At the left rear corner of a robot's body, a sloping panel closes the gap between the deck and the skins below. Coordinates are from the floor under the drive axle: right, forward, up. The deck's lower edge runs from (-87, -270, 325) to (-250, -194, 325), with two M4 studs hanging 13 mm inside that edge, 29 and 143 mm from its first end. The upright corner skin, 1.5 mm thick, ends at a line from (-187, -350, 215) to (-250, -321, 215); an M3 screw passes through it at the middle, 8 mm below that line. Skins of the same thickness border both flanks. The panel sees only hands and light knocks, is in full view, and hangs on the deck when this is lowered into place. 200 a year.

The two given lines are parallel in plan, 115 mm apart, with 110 mm of height between them, so one flat face at about 44 degrees joins them. It tapers from roughly 180 mm at the deck to 70 mm at the corner skin.

With no load to carry, 1.5 mm DC01 is enough, and two folds do the fastening. At the top, a level flange 22 mm deep and 144 mm long lies under the deck and takes both studs. At the bottom, a tab 56 mm wide drops behind the corner skin. A pressed-in M3 nut in it receives the screw from outside, so the panel can come down with the deck and be fixed last.

The side edges are cut back to lie inside the neighbouring skins with a 0.6 mm seam. Both folds stop short of the corners, which keeps the bends clear of those skins.

The blank is laser-cut, folded, tumbled to take off sharp edges and coated black.

CAD program (FreeCAD, mm):

```python
"""Left rear facet, in its own frame: the origin is the first end of the deck's lower edge, which runs toward -x; y points inward and z up."""

from math import atan2, cos, degrees, dist, hypot, radians, sin, tan
import FreeCAD as App
import Part
from FreeCAD import Vector

CLEAR = {2.5: 2.9, 3: 3.4, 4: 4.5, 5: 5.5, 6: 6.6, 8: 9}
CLINCH_HOLE = {3: 4.2, 4: 5.4, 6: 8.7}
HALF_WIDTH = 250
DECK_Z = 330
DECK_T, SKIN_T, SEAM = 5, 1.5, 0.6
TOP_Z = DECK_Z - DECK_T
RECESS_X, RECESS_Y = 87, -270
HORN_X, HORN_Y = 187, -350
REAR_CUT, REAR_KNEE_Z = 25, 215
RECESS, HORN = (RECESS_X, RECESS_Y), (HORN_X, HORN_Y)
HIP = (HALF_WIDTH, RECESS_Y + (HALF_WIDTH - RECESS_X) * tan(radians(REAR_CUT)))
HEEL = (HALF_WIDTH, HORN_Y + (HALF_WIDTH - HORN_X) * tan(radians(REAR_CUT)))
FACET_FLANGE, FACET_STUD_IN, FACET_TAB = 22, 13, (56, 16)
REAR_FLANGE = (14, 158)
KNEE_SCREW_DROP = 8


def setback(angle, t):
    """From the outside corner of a fold to where its radius begins."""
    return 2 * t * tan(radians(abs(angle) / 2))


def fold(start, across, inward, angle, t):
    """A bend from the end of a sheet t thick, turning about the direction across the sheet."""
    edge = Part.Face(Part.makePolygon([
        start,
        start + inward * t,
        start + inward * t + across,
        start + across,
        start,
    ]))
    return edge.revolve(start + inward * (2 * t), across, angle)


def facet_place(start, end):
    """A facet's own frame: x along the deck's edge, y inward, z = 0 under the deck."""
    heading = degrees(atan2(end[1] - start[1], end[0] - start[0]))
    return App.Placement(Vector(start[0], start[1], TOP_Z), App.Rotation(Vector(0, 0, 1), heading))


def facet_studs(flange):
    return [(flange[0] + 15, FACET_STUD_IN), (flange[1] - 15, FACET_STUD_IN)]


def facet(edge, knee, knee_z, flange):
    """A sloping corner between the skins, with a flange under the deck and a tab behind the corner face."""
    to_facet = facet_place(*edge).inverse()
    first, last = (to_facet.multVec(Vector(p[0], p[1], 0)) for p in knee)
    run, drop = -first.y, TOP_Z - knee_z
    slope, length = degrees(atan2(drop, run - SKIN_T)), hypot(drop, run - SKIN_T)
    upper, lower = setback(slope, SKIN_T), length - setback(90 - slope, SKIN_T)
    down = Vector(0, -cos(radians(slope)), -sin(radians(slope)))
    inward = Vector(0, sin(radians(slope)), -cos(radians(slope)))
    middle = (first.x + last.x) / 2

    def border(top, bottom, side):
        inset = side * (SKIN_T + SEAM) * hypot(run, bottom - top) / run
        return [
            Vector(top + inset + (bottom - top) * v * cos(radians(slope)) / run, 0, 0) + down * v
            for v in (upper, lower)
        ]

    corners = border(0, first.x, 1) + border(dist(*edge), last.x, -1)[::-1]
    plate = Part.Face(Part.makePolygon(corners + corners[:1])).extrude(inward * SKIN_T)

    flange_width = flange[1] - flange[0]
    flange_bend = fold(Vector(flange[1], 0, 0) + down * upper, Vector(-flange_width, 0, 0), inward, slope, SKIN_T)
    flange_leg = Part.makeBox(flange_width, FACET_FLANGE - upper, SKIN_T, Vector(flange[0], upper, -SKIN_T))

    tab_width, tab_height = FACET_TAB
    tab_x = middle - tab_width / 2
    tab_top = -drop - setback(90 - slope, SKIN_T)
    tab_bend = fold(Vector(tab_x, 0, 0) + down * lower, Vector(tab_width, 0, 0), inward, 90 - slope, SKIN_T)
    tab_leg = Part.makeBox(tab_width, SKIN_T, tab_height, Vector(tab_x, SKIN_T - run, tab_top - tab_height))

    plate = plate.multiFuse([flange_bend, flange_leg, tab_bend, tab_leg]).removeSplitter()

    holes = [
        Part.makeCylinder(CLEAR[4] / 2, 2 * SKIN_T, Vector(x, y, 0), Vector(0, 0, -1))
        for x, y in facet_studs(flange)
    ]
    holes.append(Part.makeCylinder(
        CLINCH_HOLE[3] / 2, 2 * SKIN_T,
        Vector(middle, SKIN_T - run, -drop - KNEE_SCREW_DROP), Vector(0, 1, 0),
    ))
    for hole in holes:
        plate = plate.cut(hole)
    return plate


def make_right_rear_facet():
    return facet((RECESS, HIP), (HORN, HEEL), REAR_KNEE_Z, REAR_FLANGE)


piece = make_right_rear_facet()

result = piece.mirror(Vector(0, 0, 0), Vector(1, 0, 0))
Part.show(result)
```
